- Guides and locks the rod of a back stop, against which a drill's shank is pushed before clamping.
- Datum: rear end of the guide's place on the fixed jaw's back; x toward the jaw's tail, y out from the jaw, z from drill-axis height.
- Jaw back: flat, z -24 to 24. M5 threads, 11.5 deep, at x -23 and -7, z 15.
- Rod: 10 mm, along x at y 7, z 0. It slides out by up to about 130 mm and turns a quarter turn. A cross pin on its end rests against the guide's rear when put away.
- Lock: M5 knurled thumb screw, 20 mm long, from below.
- Load: 50 N along the drill, 35 mm to the side of the rod.
- The position must repeat for both lips of one drill.
- Dusty; 300 a year.

The push of 50 N at 35 mm tries to cock the rod with 1.75 N m. A bore 30 mm long turns that into about 60 N at each end, which is light. The piece is a C45 block, milled, bored and blackened.

The bore is 10.2 mm, so a gritty rod still slides. The thumb screw presses the rod up against the bore. Tightened to 0.3 N m, it presses with about 300 N. Friction on both sides of the rod, at 0.15, holds 90 N against the 50 N push.

The push also cocks the rod sideways, across the screw. The rod lies in the crown of the round bore, so its ends can shift only down the curved wall, against the screw. The screw sits 10 mm from the rear end, so its 300 N bears with 200 N there and 100 N at the front. With friction left out, 60 N sideways shifts the ends by 0.03 and 0.05 mm, so the screw does not take up all the play. That 0.08 mm over 30 mm can let the cross pin give by up to 0.09 mm at the drill. Each push cocks the rod the same way, so the setting repeats only if the drill is pushed home equally firmly for both lips.

Below the bore 5.9 mm of steel carries the M5 thread. Above it the block steps back to a flange 6 mm thick, where two M5 screws pass clear of the rod. The thinnest wall, 1.9 mm, lies against the jaw, which backs it.

The part in FreeCAD (millimetres):

```python
"""Stop guide. From its rear end, on the fixed jaw's back."""

import FreeCAD as App
import Part
from FreeCAD import Vector

CLEARANCE = {3: 3.4, 4: 4.5, 5: 5.5, 6: 6.6, 8: 9, 10: 10.2, 12: 13}
JAW_T = 20
ROD_Y = 27
GUIDE_L, GUIDE_BORE, GUIDE_T, GUIDE_FLANGE, GUIDE_Z = 30, 10.2, 15, 6, (-11, 8, 21)
GUIDE_SCREWS = [(-23, 15), (-7, 15)]
THUMB_X = -10

low, step, high = GUIDE_Z
profile = Part.makePolygon([
    Vector(0, 0, low),
    Vector(0, GUIDE_T, low),
    Vector(0, GUIDE_T, step),
    Vector(0, GUIDE_FLANGE, step),
    Vector(0, GUIDE_FLANGE, high),
    Vector(0, 0, high),
    Vector(0, 0, low),
])
body = Part.Face(profile).extrude(Vector(-GUIDE_L, 0, 0))

bore = Part.makeCylinder(
    GUIDE_BORE / 2, GUIDE_L + 2, Vector(-GUIDE_L - 1, ROD_Y - JAW_T, 0), Vector(1, 0, 0)
)
thumb = Part.makeCylinder(2.5, -low, Vector(THUMB_X, ROD_Y - JAW_T, low))
screws = [
    Part.makeCylinder(CLEARANCE[5] / 2, GUIDE_FLANGE + 2, Vector(x, -1, z), Vector(0, 1, 0))
    for x, z in GUIDE_SCREWS
]

result = body.cut(bore).cut(thumb)
for screw in screws:
    result = result.cut(screw)

Part.show(result)
```
